A mower's caster wheel, 78 mm in diameter and 34 mm wide, comes apart at its middle plane, and this half faces the stem and holds both 608 bearings (22 mm outside, 7 mm wide). Counted from the middle plane, with the stem's side negative, the bearings lie from -16 to -9 and from 1 to 8 mm, with a 10 mm spacer between their inner rings. The outer half has three sockets, 6.7 mm wide, on a 25 mm radius, with mouths at 8 mm and floors at 9.5 mm, through which 2.9 mm screws come. The wheel takes up to 100 N at the tread and rolls through wet grit, and the yearly number is 40,000.

Putting both bearings in one half keeps them in line, whatever the joint between the halves does. The half is a bowl of glass-filled PA6 with a 2.6 mm wall, and a hub 27 mm across that reaches 8 mm past the middle plane.

The bearings are pressed in, and a drafted bore would grip them at one end only. So the seats are moulded 0.3 mm small per side and bored to 21.92 mm afterwards, which gives 0.08 mm of press. Between them a shoulder of 10 mm, as long as the spacer, stops both outer rings.

Of 100 N at the middle plane, the bearing nearer to it takes 100 × 12.5 / 17 = 74 N, little for a 608. Three ribs tie the hub to three screw bosses, whose 6.5 mm tips enter the outer half's sockets and centre it.

The model, in CadQuery:

```python
"""Caster hub half."""

import math
import cadquery as cq

FINE = 0.6  # draft of ribs, bores and tall walls
RIB_ROUND = 0.8
SMALL_PILOT = 2.3


def tan(angle):
    return math.tan(math.radians(angle))


def polar(r, angle):
    return r * math.cos(math.radians(angle)), r * math.sin(math.radians(angle))


def post(d, start, end, draft, at=(0, 0)):
    """A round post of diameter d at start, which narrows toward end by the draft."""
    length = abs(end - start)
    way = cq.Vector(0, 0, math.copysign(1, end - start))
    return cq.Workplane(
        obj=cq.Solid.makeCone(d / 2, d / 2 - length * tan(draft), length, cq.Vector(at[0], at[1], start), way)
    )


def pilot(d, mouth, floor, at=(0, 0)):
    """The cored hole for a thread-forming screw; d is its mean diameter."""
    return post(d + abs(floor - mouth) * tan(FINE), mouth, floor, FINE, at)


def turned(corners):
    """A section (r, z) revolved about an upright axis."""
    return cq.Workplane("XZ").polyline(corners).close().revolve(360, (0, 0, 0), (0, 1, 0))


def rib(start, end, root, tip, width=2.0):
    """A drafted rib along x from start to end that stands on z = root."""
    length, height = end - start, tip - root
    inset = 2 * height * tan(FINE)
    return (
        cq.Workplane("XY", origin=((start + end) / 2, 0, root))
        .rect(length, width)
        .workplane(offset=height)
        .rect(length - inset, width - inset)
        .loft(ruled=True)
    )


BEARING_W = 7
BORING_STOCK = 0.3
CASTER_R = 39
CASTER_W = 34
CASTER_WALL = 2.6
CASTER_SCREWS = [polar(25, 90 + 120 * k) for k in range(3)]
CASTER_SEAT, CASTER_BEARINGS = 21.92, (-16, 1)  # for 608 bearings, pressed in
FLOOR = CASTER_WALL - CASTER_W / 2
RIB_TOP = -2


def caster_bowl(inset=0.0):
    """Half of the wheel; z is its axle."""
    r, half = CASTER_R - inset, CASTER_W / 2 - inset
    return (
        turned([(0, 0), (r, 0), (r - 0.3, -6), (r - 4.5 + inset / 3, -half), (0, -half)])
        .edges(cq.selectors.NearestToPointSelector((0, 0, -6)))
        .fillet(18 - inset)
        .edges("<Z")
        .fillet(5 - inset)
    )


def inside_corner(edge):
    """Whether the edge is at the foot of the hub, posts and ribs, or at an end of a rib."""
    z, length = edge.Center().z, edge.Length()
    at_floor = abs(z - FLOOR) < 0.01 and length < 100
    up_rib = abs(z - (FLOOR + RIB_TOP) / 2) < 0.1 and length < 20
    on_rib = abs(z - RIB_TOP) < 0.01 and length < 3
    return at_floor or up_rib or on_rib


def caster_hub_moulding():
    """As moulded, with stock in the bearings' seats."""
    seat = CASTER_SEAT / 2 - BORING_STOCK
    half = caster_bowl().cut(caster_bowl(CASTER_WALL))
    half = half.union(post(27.4, -15, 8, FINE))
    for p in CASTER_SCREWS:
        half = half.union(post(7, -15, 9.5, FINE, p))
    for k in range(3):
        half = half.union(rib(13, 22.5, -15, RIB_TOP, 1.8).rotate((0, 0, 0), (0, 0, 1), 90 + 120 * k))
    half = half.edges().filter(inside_corner).fillet(RIB_ROUND)
    half = half.cut(
        turned([
            (0, -17), (11.4, -17), (seat, -15.9), (seat, -9), (9.6, -9), (9.5, -4),
            (9.6, 1), (seat, 1), (seat, 7.2), (11.3, 8), (0, 8),
        ])
    )
    for p in CASTER_SCREWS:
        half = half.cut(pilot(SMALL_PILOT, 9.5, -12, at=p))
    return half


def make_caster_hub_half():
    near, far = CASTER_BEARINGS
    near_seat = cq.Workplane("XY", origin=(0, 0, near - 1)).circle(CASTER_SEAT / 2).extrude(BEARING_W + 1)
    far_seat = cq.Workplane("XY", origin=(0, 0, far)).circle(CASTER_SEAT / 2).extrude(BEARING_W)
    return caster_hub_moulding().cut(near_seat).cut(far_seat)


result = make_caster_hub_half()
```
